A linear actuator lifts the forearm of a robot boom by pushing on a fork. Your part is the pivot between them.

Measured from the fork's middle plane, its two aluminium cheeks run from 8.1 to 20 mm on each side, with 12 mm holes. The actuator's brass eye sits between them, 16 mm wide, also with a 12 mm hole. The eye swings through about 70° in 22 s.

The rated push is 1,400 N, with peaks of 1,900 N, always across the pivot. Nothing pushes along it. There is free space to 57 mm each side of the middle. The owner must be able to free the actuator with hand tools. Dusty, dry surroundings. We need ten a year.

With no force along the axis, a headed pin and a spring clip are enough, and they come out with a screwdriver. I turn the pin from C45 bar and blacken it.

The shank is 11.95 mm, which turns freely in the 12 mm holes. Half of 1,900 N acts about 10 mm from each cheek's middle, so the bending moment is 950 N × 10 mm = 9.5 Nm. On a section modulus of 168 mm³ that is 57 MPa, well below what C45 bears. Pressure in the brass eye at the peak is 1,900 / (12 × 16) = 10 MPa.

The head is 16 mm across and 2 mm thick. The groove is 9 mm in diameter for a standard E-clip and starts 40.1 mm from the head. With the clip's own 0.05 mm of play in the groove, the pin has 0.15 mm of end play over the 40 mm fork. A tail beyond the groove backs the clip.

The model, in FreeCAD:

```python
"""Yoke pin. z = 0 is the head's outer face, 22 mm from the fork's middle plane; the shank runs toward +Z."""

import FreeCAD as App
import Part
from FreeCAD import Vector

EDGE = 0.4
RUN = 0.05  # play of a running fit, taken off the shaft
FLOAT = 0.1
PIN_D = 12
YOKE_LUG_W = 40

CLIP = {6: (12, 0.7), 9: (18.5, 1.1)}  # DIN 6799, by the groove's diameter
PIN_HEAD_T = 2
YOKE_CLIP = 9
d = PIN_D
grip = YOKE_LUG_W
groove = YOKE_CLIP

clip_at = PIN_HEAD_T + grip + FLOAT
end = clip_at + CLIP[groove][1] + 2.5

head = Part.makeCylinder((d + 4) / 2, PIN_HEAD_T)
head = head.makeChamfer(EDGE, [e for e in head.Edges if isinstance(e.Curve, Part.Circle)])

shank = Part.makeCylinder((d - RUN) / 2, end - PIN_HEAD_T, Vector(0, 0, PIN_HEAD_T))
shank = shank.makeChamfer(EDGE, [e for e in shank.Edges if e.BoundBox.ZMin > clip_at])

pin = head.fuse(shank).removeSplitter()

groove_w = CLIP[groove][1] + RUN
ring = Part.makeCylinder(d / 2 + 1, groove_w, Vector(0, 0, clip_at))
ring = ring.cut(Part.makeCylinder(groove / 2, groove_w, Vector(0, 0, clip_at)))
pin = pin.cut(ring)

result = pin
Part.show(result)
```
